A field robot has a flat aluminium roof frame of four cross beams. This part joins the beams' ends along one side.

- Datum: middle of the part's length, y forward.
- Beams: 50 × 50 mm, centred at y = -825, -560, 560 and 825, all in one plane. Their ends butt against the part's inner face and must be joined to it rigidly.
- The part closes the frame from y = -850 to 850. It may not stand above or below the beams, nor more than 40 mm outside their ends.
- Worst load: with a wheel drive at peak torque, the two front beams push with 1.3 kN, one up and one down. This reverses; keep a factor of 1.5 against yield at the joints.
- Outdoors, in rain and mud. The frame should be light.
- 24 a year.

The two forces are 265 mm apart, so the part must take 1.3 × 265 = 345 N m in bending. A 6061 box section welds straight to the aluminium beams and needs only two saw cuts.

I take 50 mm height, level with the beams, and 30 mm width. With a 3 mm wall the section modulus is 5690 mm³ and the stress 61 MPa. Beside a weld 6061 bears about 115 MPa, so the factor is 1.9. A 2 mm wall gives 85 MPa and a factor of only 1.35.

The length is 1700 mm, flush with the outer faces of the end beams. There are no holes. The ends stay open after sawing and can take standard tube plugs against rain.

The part in build123d (millimetres):

```python
"""Side rail."""

from build123d import *

ROOF_L = 1700
BEAM = 50
RAIL_W = 30
SIDE_RAIL_WALL = 3


def tube_section(width, height, wall, corner=0):
    with BuildSketch() as section:
        for inset, mode in ((0, Mode.ADD), (wall, Mode.SUBTRACT)):
            if corner > inset:
                RectangleRounded(width - 2 * inset, height - 2 * inset, corner - inset, mode=mode)
            else:
                Rectangle(width - 2 * inset, height - 2 * inset, mode=mode)
    return section.sketch


with BuildPart() as rail:
    extrude(Plane.XZ * tube_section(RAIL_W, BEAM, SIDE_RAIL_WALL), amount=ROOF_L / 2, both=True)

result = rail.part
```
